A spring throws a switch rotor between closed, open and earthed, 50° apart. This cam, fixed to the rotor, lets two dogs hold it at each position and stop it at the next.

- It sits on a 41 mm hexagon round the axle, between two levers 10.5 mm apart.
- The dogs pivot 160 mm in front of the axle, at its height. Their noses are 133 mm from that pivot, one above and one below, and overlap the cam by 8.5 mm of its thickness.
- A neighbouring arm carries the upper nose at radius 77.2 mm when closed, 85.2 open and 93.2 earthed. The lower nose follows the reverse order. To free the rotor, the arm lifts a nose by 8 mm.
- A stop loads one nose with an estimated 10 kN, at every throw.
- A 16 mm square bar passes through at 57 mm radius, 45° below the forward direction when open. It swings 42° either way against the rotor, then must drive it.
- 160 cams a year.

Every throw ends with a dog striking this cam, so its steps must be hard and accurately placed. I cut it from 10 mm 16MnCr5 and case-harden it. The profile is then finished by wire erosion, since hardening distorts it.

- **Two staircases:** treads at 76, 84 and 92 mm radius pass 1.2 mm under the noses. One staircase is the mirror image of the other, so one dog bars each direction at every position.
- **Steps:** they are 8 mm high and about 50° apart. A nose lifted over one therefore meets the next after one throw. It bears on 6.8 x 8.5 mm, which gives 10 000 / 58 ≈ 173 MPa.
- **Last step:** the rim runs on for 18° at 100 mm radius, to put metal behind the blow.
- **Slot:** it gives the square bar 42° each way. Should the blades stick, the bar meets the slot's end before the 50° throw is over and pushes them. At least 8 mm of steel remains outside the slot.

CAD program (FreeCAD, mm):

```python
"""Index cam. Two staircases, one for each dog. At every position one dog bars each way; lifted over one step, it stops the rotor at the next."""

import FreeCAD as App
import Part
from FreeCAD import Vector
from math import asin, atan2, cos, degrees, hypot, radians, sin

THROW = 50
LAG = 42
CAM_T = 10
ROTOR_HEX = 41
SPRING_ANGLE = -135
DRIVE_BAR = 16
DRIVE_R = 57
SLOT_GAP = 2
INDEX_R = 76
INDEX_STEP = 8
HORN_ANGLE = 18
DOG_Y = -160
DOG_L = 133
DOG_PLAY = 0.2


def polar(radius, angle):
    return Vector(0, radius * cos(radians(angle)), radius * sin(radians(angle)))


def swung(point, angle):
    return polar(hypot(*point), degrees(atan2(point[1], point[0])) + angle)


def line(a, b):
    return Part.LineSegment(a, b).toShape()


def arc(radius, start, end):
    return Part.Arc(polar(radius, start), polar(radius, (start + end) / 2), polar(radius, end)).toShape()


def prism(edges):
    return Part.Face(Part.Wire(edges)).extrude(Vector(CAM_T, 0, 0))


def drive_slot():
    """The drive bar winds the spring in it, either way. It is shorter than a throw: if the blades stick, the bar meets its end and the operator breaks them loose, or stalls."""
    half = DRIVE_BAR / 2
    (inner, inner_ends), (outer, outer_ends) = ((polar(hypot(r, half), SPRING_ANGLE), [swung((r, s * half), SPRING_ANGLE + s * LAG) for s in (-1, 1)])
                                                for r in (DRIVE_R - half - SLOT_GAP, DRIVE_R + half + SLOT_GAP))
    slot = prism([
        Part.Arc(inner_ends[0], inner, inner_ends[1]).toShape(),
        line(inner_ends[1], outer_ends[1]),
        Part.Arc(outer_ends[1], outer, outer_ends[0]).toShape(),
        line(outer_ends[0], inner_ends[0]),
    ])
    corners = [e for e in slot.Edges if e.BoundBox.XLength > CAM_T / 2]
    return slot.makeFillet(SLOT_GAP, corners)


def nose_angle(radius, reach=DOG_L):
    """Where the upper dog's nose stands round the axle when it rides at this radius."""
    return 90 + degrees(asin((reach**2 - radius**2 - DOG_Y**2) / (2 * DOG_Y * radius)))


edges = []
start = 180
for i, pose in enumerate((-THROW, 0, THROW)):
    low, high = (INDEX_R + n * INDEX_STEP for n in (i, i + 1))
    end = nose_angle(low, DOG_L + DOG_PLAY) - pose
    edges.append(arc(low, start, end))
    start = nose_angle(high, DOG_L + DOG_PLAY) - pose
    edges.append(line(polar(low, end), polar(high, start)))
edges.append(arc(high, start, start - HORN_ANGLE))
horn = polar(high, start - HORN_ANGLE)
edges.append(line(horn, Vector(0, horn.y, 0)))
edges += [e.mirror(Vector(0, 0, 0), Vector(0, 0, 1)) for e in reversed(edges)]
cam = prism(edges)

corners = [polar(ROTOR_HEX / 2 / cos(radians(30)), 60 * n) for n in range(6)]
rotor_hex = Part.Face(Part.makePolygon(corners + corners[:1])).extrude(Vector(CAM_T, 0, 0))

result = cam.cut(rotor_hex).cut(drive_slot()).removeSplitter()
Part.show(result)
```
